Inside a robot's hand a small motor sits straight behind its reducer. One ring must join both to the hand and keep them in line. The hand's front face is the datum.

- Hand: a 92 mm bore, 12 mm deep, and sixteen M4 threads on a 123 mm circle.
- Reducer: 134 mm flange, centring rim 100 mm across and 4.5 mm high, held by sixteen M4 screws that run on into the hand. Its face carries an O-ring.
- Motor: 60 mm frame, 50 mm pilot 3 mm high, four M5 screws on a 70 mm circle. Its flange must lie 18 mm behind the reducer's face.
- A small cable bracket needs two M3 threads on the motor's side, 16 mm apart and 40.5 mm off the axis, midway between two motor screws.
- Peak torque 304 N m. The motor has an oil seal on its shaft, and the reducer's grease must not leak out round its flange either.
- 300 a year.

Of the 18 mm between motor and reducer, 12 mm is a flange clamped between hand and reducer, and 6 mm a spigot in the hand's 92 mm bore. The reducer's rim sits in a recess 100 mm across and 5 mm deep, and the motor's pilot in a 50 mm bore. Both are turned about one axis, which is what keeps the shaft in line with the reducer.

I turn it from 6061-T6 bar, since it rides at the end of the arm. The sixteen long screws only pass through. At about 4 kN each they hold 16 × 4,000 × 0.15 × 0.0615 = 590 N m by friction, against 304.

To keep the grease in, an O-ring groove surrounds the motor's bore. The M5 threads are blind, 9 mm deep in 13 mm of metal, so none opens into the reducer. The M3 threads for the bracket are blind too.

The part in CadQuery (millimetres):

```python
"""Motor adapter."""

import math
import cadquery as cq

LEAD = 0.8  # lead-in chamfer of seats and spigots
PLAY = 0.06  # taken off the diameter of a spigot that slides into its seat
SQUEEZED, GROOVE_WIDE = 0.78, 2  # O-ring groove: depth as a share of the cord, and width
PITCH = {3: 0.5, 5: 0.8}
CLEAR_M4 = 4.5
MOTOR_6_PILOT = 50
MOTOR_6_PCD = 70
CLIP_AT = (-48, -35, 0)
LEAD_BRACKET_THICK = 2
LEAD_BRACKET_FOOT = 7.5
LEAD_BRACKET_PITCH = 16
NOSE_BORE = 92
CASE_6 = 134
CASE_6_PCD = 123
CASE_6_SCREWS = 16
CASE_6_PILOT = 100
ADAPTER_THICK = 12
ADAPTER_SPIGOT = 6
ADAPTER_RECESS = 5
POINT = 140  # angle of the drills' points


def tapped(d, deep):
    """What a blind tapped hole takes away, going up from the origin."""
    core = d - PITCH[d]
    drilled = deep + math.ceil(2.5 * PITCH[d])
    tip = drilled + core / 2 / math.tan(math.radians(POINT / 2))
    return (
        cq.Workplane("XZ")
        .polyline([(0, -1), (d / 2, -1), (d / 2, deep), (core / 2, deep), (core / 2, drilled), (0, tip)])
        .close()
        .revolve(360, (0, 0, 0), (0, 1, 0))
        .val()
    )


MOTOR_RING = (54, 1.5)  # O-ring under the motor's flange: bore and cord

bore = MOTOR_6_PILOT / 2
spigot = (NOSE_BORE - PLAY) / 2
rim = CASE_6 / 2
seat = CASE_6_PILOT / 2
floor = ADAPTER_THICK - ADAPTER_RECESS
ADAPTER_SECTION = [
    (bore, -ADAPTER_SPIGOT + LEAD),
    (bore + LEAD, -ADAPTER_SPIGOT),
    (spigot - LEAD, -ADAPTER_SPIGOT),
    (spigot, -ADAPTER_SPIGOT + LEAD),
    (spigot, 0),
    (rim, 0),
    (rim, ADAPTER_THICK - 0.5),
    (rim - 0.5, ADAPTER_THICK),
    (seat + LEAD, ADAPTER_THICK),
    (seat, ADAPTER_THICK - LEAD),
    (seat, floor),
    (bore, floor),
]
LEAD_BRACKET_Y = CLIP_AT[1] + LEAD_BRACKET_THICK

motor_face = cq.Workplane("XY", origin=(0, 0, -ADAPTER_SPIGOT))

reducer_screws = (
    cq.Workplane("XY")
    .polarArray(CASE_6_PCD / 2, 180 / CASE_6_SCREWS, 360, CASE_6_SCREWS)
    .circle(CLEAR_M4 / 2)
    .extrude(ADAPTER_THICK + 1)
)

motor_tap = tapped(5, 9)
motor_screws = motor_face.polarArray(MOTOR_6_PCD / 2, 45, 360, 4).eachpoint(lambda loc: motor_tap.moved(loc), True)

bracket_tap = tapped(3, 7)
bracket_screws = motor_face.pushPoints(
    [(LEAD_BRACKET_Y - LEAD_BRACKET_FOOT, s * LEAD_BRACKET_PITCH / 2) for s in (1, -1)]
).eachpoint(lambda loc: bracket_tap.moved(loc), True)

ring_bore, cord = MOTOR_RING
motor_groove = (
    motor_face
    .circle((ring_bore + cord + GROOVE_WIDE) / 2)
    .circle((ring_bore + cord - GROOVE_WIDE) / 2)
    .extrude(SQUEEZED * cord)
)

result = (
    cq.Workplane("XZ")
    .polyline(ADAPTER_SECTION)
    .close()
    .revolve(360, (0, 0, 0), (0, 1, 0))
    .cut(reducer_screws)
    .cut(motor_screws)
    .cut(bracket_screws)
    .cut(motor_groove)
)
```
